A sprinkler reverses when a sprung tip on its switch lever slides over the back of an acetal rocker and throws it over; this piece is that tip. From the lever's pivot, its round stem runs from a shoulder at 3.6 mm, where it is 3.2 mm thick, to an end at 14.5 mm, where it is 3 mm thick; a spring of 6.4 mm outside and 5.4 mm inside diameter sits on the shoulder, 9.0 mm long at rest. The rocker's back is flat, 3 mm under its own pivot, which is 15 mm from the lever's, and its two ears stand 5.6 mm apart and 1.3 mm above that pivot. The lever swings 15° and the rocker 8° each way, which pushes the tip 1.4 mm up the stem against 3.3 to 4.3 N, under water, at every reversal. Annual quantity: 300,000.

The tip is pushed sideways as it slides, so it must not jam on the stem. I make it a long thimble that covers 8.8 mm of the 3 mm stem at rest, nearly three diameters. The bore starts at 3.16 mm and opens slightly toward its mouth for the mould's core.

Acetal slides on the rocker and is moulded along the axis. The rocker is acetal too, so wear has to be watched in a life test. The nose is round, with 1.2 mm radius, to run over the rocker's back at any tilt.

The body is 5.2 mm across. It passes between the ears and fits inside the spring, with a wall of about 1 mm. A 6.6 mm flange carries the spring; it sits 5.5 mm from the nose's centre, high enough to stay above the ears. Inside, the floor leaves 1.8 mm for the 1.4 mm of travel.

The model, in CadQuery:

```python
"""Plunger. A long thimble on the lever's stem, inside its spring; the origin is the centre of its round nose."""

from math import radians, tan
import cadquery as cq

PLAY = 0.2
TUBE_DRAFT = 0.55
NOSE_R = 1.2
PLUNGER_L = 12.4
PLUNGER_FLOOR = 1.8
PLUNGER_SEAT = 5.5
STEM_D = 3
TOGGLE_D = 6.4
TOGGLE_WIRE = 0.5


def drafted(r, length):
    """What is left of a radius after that length of the least draft."""
    return r - length * tan(radians(TUBE_DRAFT))


bore, outer, flange = (STEM_D + PLAY) / 2 - 0.02, TOGGLE_D / 2 - TOGGLE_WIRE - 0.1, TOGGLE_D / 2 + 0.1
body = (
    cq.Workplane("XZ")
    .polyline([
        (0, 0),
        (NOSE_R - 0.05, -0.2),
        (outer - 0.1, PLUNGER_FLOOR),
        (outer - 0.05, PLUNGER_SEAT - 1),
        (flange, PLUNGER_SEAT - 0.8),
        (flange, PLUNGER_SEAT),
        (outer, PLUNGER_SEAT),
        (drafted(outer, PLUNGER_L - PLUNGER_SEAT), PLUNGER_L),
        (drafted(bore, PLUNGER_FLOOR - PLUNGER_L), PLUNGER_L),
        (bore, PLUNGER_FLOOR),
        (0, PLUNGER_FLOOR),
    ])
    .close()
    .revolve(360, (0, 0, 0), (0, 1, 0))
)
plunger = cq.Workplane("XY").sphere(NOSE_R).union(body)

result = plunger
```
